- Four of these hold a guide plate above the crank of a fast-shaking laboratory mill. The slider runs true only if that plate stays square and still.
- The bed's top face and the guide plate's underside are 206 mm apart. The four axes form a rectangle of 76 × 110 mm.
- Both plates are 10 mm steel with 8.4 mm holes on those axes. M8 × 25 screws come through them from outside.
- The connecting rod pushes the guide sideways, along the 76 mm side, with up to 100 N. This reverses with every stroke, up to 2,100 strokes a minute, for 800 hours.
- The motor's foot can come within 10.25 mm of one axis when the belt is set, counting the play of its bolts. With the belt tight it stands 14.5 mm away.
- Dry, inside a closed case.
- Make 1,200 a year.

Sideways stiffness decides the diameter here; strength hardly matters. Four posts with both ends held share the 100 N, so each bends by 25 × 206³ / (12 × 210,000 × 7,850) = 0.011 mm at 20 mm diameter. At 12 mm it would be nearly eight times as much. 20 mm also clears the motor's foot, by a nominal 0.25 mm at its closest and 4.5 mm with the belt tight, so the post must not grow thicker.

- **Material and process.** The part is a plain bar with two faces and two threads, so I turn it from free-cutting steel and zinc plate it.
- **Flat end faces.** The screws pull the plates onto the full 20 mm faces, which hold the post upright. All four have to be the same length, or the guide plate would tilt.
- **M8 threads, 20 mm deep.** The screws reach 25 − 10 = 15 mm in. The last 5 mm keeps them from bottoming before they clamp.

CAD program (FreeCAD, mm):

```python
"""Pillar."""

import FreeCAD as App
import Part
from FreeCAD import Vector

PILLAR_D = 20
PILLAR_H = 206
M8_DEPTH = 20

r, tapped = PILLAR_D / 2, M8_DEPTH

pillar = Part.makeCylinder(r, PILLAR_H)
bottom_hole = Part.makeCylinder(4, tapped)
top_hole = Part.makeCylinder(4, tapped, Vector(0, 0, PILLAR_H - tapped))

result = pillar.cut([bottom_hole, top_hole])
Part.show(result)
```
